This part closes the top of a micro servo and hangs it from a helicopter frame by M2 screws at 28 x 7 mm. Heights run from the servo's underside and y from its middle: the 12 x 23 body below ends at 19.5, with a round-ended spigot 10.34 x 21.34 and guide walls rising to 21.5; four M1.4 screws at 9.1 x 20.1 reach 22.6; the frame's face is at 20.5. At y 5.5 a 5 x 8 x 2 ball bearing sits from 25.9 to 27.9, takes 76 N sideways and lets a 5 mm shaft out, while 1.2 mm gear pins at y -0.5 and -6.05, spaced true to ±0.04, end at 26.5 and need support above thrust washers at 25.4. Clear the gears: 9.6 across to 23.7 at y 5.5, 8.94 to 25.2 at -0.5, 8.94 to 21.2 and 3.27 to 25.3 at -6.05. Make 3,000 a year.

Bearing and pins must stay in line under tooth load, so their seats belong in one stiff piece. I mill it from 6061-T6 and finish the seats in one clamping.

The bearing ends above the 27 mm roof, so it gets a boss 9.3 across. Its seat is 7.99, 0.01 tight. The shoulder is relieved inside 7 mm, so it touches only the outer ring, and a groove lets the reamer run out.

The centre pin's seat is a round 1.21 hole and places the cover. The far seat is a slot 1.21 wide and 1.41 long, which sets the angle and takes up the scatter in spacing; two round holes with 0.01 of play could jam.

The gear room is 10.4 wide, with deeper round pockets over the two pins. The corners stay solid and give the screws 3.1 mm of thread. The tabs are 1 mm thick, with 2.5 mm holes and an open slot between them. A broad chamfer runs over the motor end.

The model, in CadQuery:

```python
"""Gear cover."""

import math
import cadquery as cq

CASE_W, CASE_L, CASE_H, CASE_R = 12, 23, 27, 1
EDGE = 0.2
HIGH_SEAM_Z = 19.5
SLOPE_RUN, SLOPE_ANGLE = 1.4, 30  # broad chamfer over the motor end, its angle from the upright
SLOPE_Z = CASE_H - SLOPE_RUN / math.tan(math.radians(SLOPE_ANGLE))
BOSS_D, BOSS_Z, BOSS_R, BOSS_ROOT_R, BOSS_HOLE_D = 9.3, 28.3, 0.6, 0.3, 5.4
TAB_SPAN, TAB_Z, TAB_T, TAB_R = 32.6, 21.5, 1, 2
MOUNT_PITCH_X, MOUNT_PITCH_Y, MOUNT_HOLE_D, MOUNT_SLOT_W = 7, 28, 2.5, 2  # micro servo mount for M2 screws
OUTPUT_Y = 5.5
ROOM_W = 10.4  # the round-ended gear room
ROOM_L = 2 * OUTPUT_Y + ROOM_W
LEAD_IN = 0.3  # chamfer on spigots and seats
TIGHT = 0.01  # interference of the bearing in its seat
GEAR_ROOM_Z, ROOF_Z = 24, 25.4
THIRD_ROOM_D, FAR_ROOM_D = 9.3, 4.2  # round the third wheel and the second pinion
SCREW_D = 1.4
TAP_DRILL_D = 1.1
SCREW_GRID = (9.1, 20.1)  # case screws, from below into the cover's corners
COVER_THREAD_Z, COVER_DRILL_Z = 23.2, 23.9
MODULE = 0.3
SECOND_PINION, THIRD_WHEEL = 8, 29  # teeth
THIRD_PINION, OUTPUT_WHEEL = 9, 31


def centres(pinion, wheel):
    return MODULE * (pinion + wheel) / 2


CENTRE_Y = OUTPUT_Y - centres(THIRD_PINION, OUTPUT_WHEEL)
FAR_Y = CENTRE_Y - centres(SECOND_PINION, THIRD_WHEEL)
PIN_D = 1.2
PIN_SEAT_Z = 26.6
PIN_PLAY, PIN_LEAD_IN = 0.01, 0.15  # the gears run greased on the pins, and the cover slips over their ends
COVER_SEAT_D = PIN_D + PIN_PLAY
FAR_SEAT_SLOT = 0.2  # the cover's far seat is this much longer than wide, along the line of the pins, and takes up their distance
UPPER_BEARING_D, UPPER_BEARING_W, UPPER_BEARING_Z = 8, 2, 25.9  # MR85
UPPER_SEAT_D = UPPER_BEARING_D - TIGHT
SEAT_GROOVE_D, SEAT_GROOVE_W = 8.1, 0.6  # the reamer runs out in this groove at the upper seat's shoulder
RING_RELIEF_D = 7
RING_RELIEF_H = 0.1


def level(z, y=0):
    return cq.Workplane("XY", origin=(0, y, z))


cover = (
    level(HIGH_SEAM_Z)
    .rect(CASE_W, CASE_L)
    .extrude(CASE_H - HIGH_SEAM_Z)
    .edges("|Z")
    .fillet(CASE_R)
    .faces(">Z")
    .edges()
    .chamfer(EDGE)
)

# broad chamfer
slope = (
    cq.Workplane("YZ")
    .polyline([(-CASE_L / 2, SLOPE_Z), (SLOPE_RUN - CASE_L / 2, CASE_H), (-CASE_L / 2, CASE_H)])
    .close()
    .extrude(CASE_W, both=True)
)
cover = cover.cut(slope)

# both mounting tabs
tabs = (
    level(TAB_Z)
    .rect(CASE_W, TAB_SPAN)
    .extrude(-TAB_T)
    .edges("|Z")
    .fillet(TAB_R)
    .cut(level(TAB_Z).rarray(MOUNT_PITCH_X, MOUNT_PITCH_Y, 2, 2).circle(MOUNT_HOLE_D / 2).extrude(-TAB_T))
    .cut(
        level(TAB_Z)
        .pushPoints([(0, -TAB_SPAN / 2), (0, TAB_SPAN / 2)])
        .slot2D(TAB_SPAN - MOUNT_PITCH_Y + MOUNT_SLOT_W, MOUNT_SLOT_W, 90)
        .extrude(-TAB_T)
    )
)
cover = cover.union(tabs)

# bearing boss
cover = (
    cover.union(level(CASE_H, OUTPUT_Y).circle(BOSS_D / 2).extrude(BOSS_Z - CASE_H))
    .faces(">Z")
    .edges()
    .fillet(BOSS_R)
    .edges("%CIRCLE")
    .edges(cq.selectors.NearestToPointSelector((0, OUTPUT_Y, CASE_H)))
    .fillet(BOSS_ROOT_R)
)

# gear room
cover = (
    cover.cut(level(HIGH_SEAM_Z).slot2D(ROOM_L, ROOM_W, 90).extrude(GEAR_ROOM_Z - HIGH_SEAM_Z))
    .edges(
        cq.selectors.BoxSelector(
            (-ROOM_W / 2 - EDGE, -ROOM_L / 2 - EDGE, HIGH_SEAM_Z - EDGE),
            (ROOM_W / 2 + EDGE, ROOM_L / 2 + EDGE, HIGH_SEAM_Z + EDGE),
            boundingbox=True,
        )
    )
    .chamfer(EDGE)
)

# seat of the upper bearing, N7
seat_h = UPPER_BEARING_Z + UPPER_BEARING_W - GEAR_ROOM_Z
cover = (
    cover.cut(level(GEAR_ROOM_Z, OUTPUT_Y).circle(UPPER_SEAT_D / 2).extrude(seat_h))
    .cut(level(GEAR_ROOM_Z, OUTPUT_Y).circle(RING_RELIEF_D / 2).extrude(seat_h + RING_RELIEF_H))
    .cut(level(GEAR_ROOM_Z, OUTPUT_Y).circle(BOSS_HOLE_D / 2).extrude(BOSS_Z - GEAR_ROOM_Z))
    .cut(level(GEAR_ROOM_Z + seat_h, OUTPUT_Y).circle(SEAT_GROOVE_D / 2).extrude(-SEAT_GROOVE_W))
    .edges("%CIRCLE")
    .edges(cq.selectors.NearestToPointSelector((0, OUTPUT_Y, GEAR_ROOM_Z)))
    .chamfer(LEAD_IN)
)

# room for the third wheel and the second pinion
cover = cover.cut(level(GEAR_ROOM_Z, CENTRE_Y).circle(THIRD_ROOM_D / 2).extrude(ROOF_Z - GEAR_ROOM_Z)).cut(
    level(GEAR_ROOM_Z, FAR_Y).circle(FAR_ROOM_D / 2).extrude(ROOF_Z - GEAR_ROOM_Z)
)

# pin seats: the hole places the cover, the slot's flanks clock it and bear the teeth's driving force
cover = (
    cover.cut(level(ROOF_Z, CENTRE_Y).circle(COVER_SEAT_D / 2).extrude(PIN_SEAT_Z - ROOF_Z))
    .cut(
        level(ROOF_Z, FAR_Y)
        .slot2D(FAR_SEAT_SLOT + COVER_SEAT_D, COVER_SEAT_D, 90)
        .extrude(PIN_SEAT_Z - ROOF_Z)
    )
    .edges(
        cq.selectors.BoxSelector(
            (-COVER_SEAT_D, FAR_Y - COVER_SEAT_D, ROOF_Z - PIN_LEAD_IN),
            (COVER_SEAT_D, CENTRE_Y + COVER_SEAT_D, ROOF_Z + PIN_LEAD_IN),
            boundingbox=True,
        )
    )
    .chamfer(PIN_LEAD_IN)
)

# M1.4 corners
cover = cover.cut(
    level(HIGH_SEAM_Z).rarray(*SCREW_GRID, 2, 2).circle(SCREW_D / 2).extrude(COVER_THREAD_Z - HIGH_SEAM_Z)
).cut(
    level(HIGH_SEAM_Z).rarray(*SCREW_GRID, 2, 2).circle(TAP_DRILL_D / 2).extrude(COVER_DRILL_Z - HIGH_SEAM_Z)
)

result = cover
```
